We need a cover for the electronics in the middle of a crop-spraying drone, 200 a year. It keeps off rain, sun and spray mist, and lifts off for service.

Datum is the top face of the lower body plate, at the centre. That plate is 2 mm thick and twelve-sided, 124 mm from centre to flat. Six arms leave the body every 60°, each 52 mm wide and standing from 0 to 42 mm. An upper plate reaches 119 mm out at 44 mm height, and the electronics on it rise to 63 mm within 45 mm of the centre, and to 57 mm further out, as far as 94 mm to front and rear.

Two fixing blocks, front and rear, stand on the lower plate. Each needs a flat inner wall 36 mm wide and 10 mm high. Two aerials with 6 mm studs go toward the rear, well apart. A 19 mm square lamp must be seen from behind. Its lead and the antenna's lead, up to 3 mm thick, pass through the wall. Ahead of the centre, stay within 136 mm, where the mouth of the tank's filler begins.

At 200 a year a large thin cover suits vacuum forming over one raised tool. I use ASA, which stands sunlight, with a wall of 1.6 mm. Forming stretches the sheet to about 1.8 times its area, so it must start at 3 mm to leave that wall on average.

Twelve sides match the plate. Every second face meets an arm and gets a notch 53 mm wide, which leaves 0.5 mm on each side. The six faces between stay whole: they take the aerials, the lamp, both lead holes and the flat walls for the fixing blocks.

The sides lean in by 5°, so the sheet comes off the tool. A lip stands out 2 mm round the rim, stiffens the edge between the notches and reaches 129.5 mm from the centre, short of the filler. Above the sides a 25° eave runs into a shallow dome, so water drains off. The dome's inside is about 80 mm above the datum at the centre and 77 mm at 45 mm out, which leaves at least 14 mm over the tallest electronics. Under the eave, 7 mm are left over the outermost.

The notches make this a rain cover, not a seal.

The model, in CadQuery:

```python
"""Canopy. Heights count from its rim, 5 mm below the top face of the lower plate; z points up and y forward."""

import math
import cadquery as cq

ARM_Z = 485  # arm axes above the floor
ROOT_W = 52
ROOT_H = 42
UPPER_Z = ARM_Z + ROOT_H / 2
CANOPY_Z = 459
CANOPY_FLAT, CANOPY_DRAFT, CANOPY_WALL = 127.5, 5, 1.6
LIP_H, LIP_OUT = 4, 2
EAVE_H, EAVE_SLOPE = 58, 25
CROWN_H, CROWN_R = 87, 340
NOTCH_W, NOTCH_H = ROOT_W + 1, UPPER_Z + 0.5 - CANOPY_Z
AERIAL_H = 49
AERIAL_SIDE = 14
AERIAL_HOLE = 6.5
LEAD_HOLE_D, LEAD_HOLES = 5, ((270, -26, 13), (90, -24, 36))  # face, along it, height: lamp and satellite leads


def tan(degrees):
    return math.tan(math.radians(degrees))


def canopy_face(angle, along, height):
    """A place on a side face of the canopy; z points out of the face."""
    return (
        cq.Location((0, 0, 0), (0, 0, 1), angle)
        * cq.Location((CANOPY_FLAT - height * tan(CANOPY_DRAFT), along, height))
        * cq.Location((0, 0, 0), (0, 1, 0), 90 - CANOPY_DRAFT)
    )


AERIALS = [canopy_face(210, AERIAL_SIDE, AERIAL_H), canopy_face(330, -AERIAL_SIDE, AERIAL_H)]
CANOPY_LEADS = [canopy_face(*place) for place in LEAD_HOLES]


def canopy_body(inset=0.0, skirt=0.0):
    """Twelve drafted sides on a lip, a faceted eave and a round crown; inset gives the inside."""
    side = lambda z: CANOPY_FLAT - z * tan(CANOPY_DRAFT) - inset / math.cos(math.radians(CANOPY_DRAFT))
    eave = EAVE_H - inset * tan((90 - CANOPY_DRAFT - EAVE_SLOPE) / 2)
    drop = inset * tan(20)
    rings = [(side(-skirt) + LIP_OUT, -skirt), (side(LIP_H - drop) + LIP_OUT, LIP_H - drop), (side(LIP_H + LIP_OUT - drop), LIP_H + LIP_OUT - drop),
             (side(eave), eave), (side(eave) - (CROWN_H + 2 - eave) / tan(EAVE_SLOPE), CROWN_H + 2)]
    sections = [
        cq.Workplane("XY")
        .transformed(rotate=(0, 0, 15), offset=(0, 0, z))
        .polygon(12, 2 * flat / math.cos(math.radians(15)))
        .val()
        for flat, z in rings
    ]
    crown = cq.Workplane("XY", origin=(0, 0, CROWN_H - CROWN_R)).sphere(CROWN_R - inset)
    return cq.Workplane(obj=cq.Solid.makeLoft(sections, True)).intersect(crown)


outside, inside = canopy_body(), canopy_body(CANOPY_WALL, 1)
notches = cq.Workplane("XY").polarArray(CANOPY_FLAT, 0, 360, 6).rect(30, NOTCH_W).extrude(NOTCH_H)
canopy = outside.cut(inside).cut(notches)
for places, d in ((AERIALS, AERIAL_HOLE), (CANOPY_LEADS, LEAD_HOLE_D)):
    canopy = canopy.cut(cq.Workplane("XY").pushPoints(places).cylinder(8, d / 2))

result = canopy
```
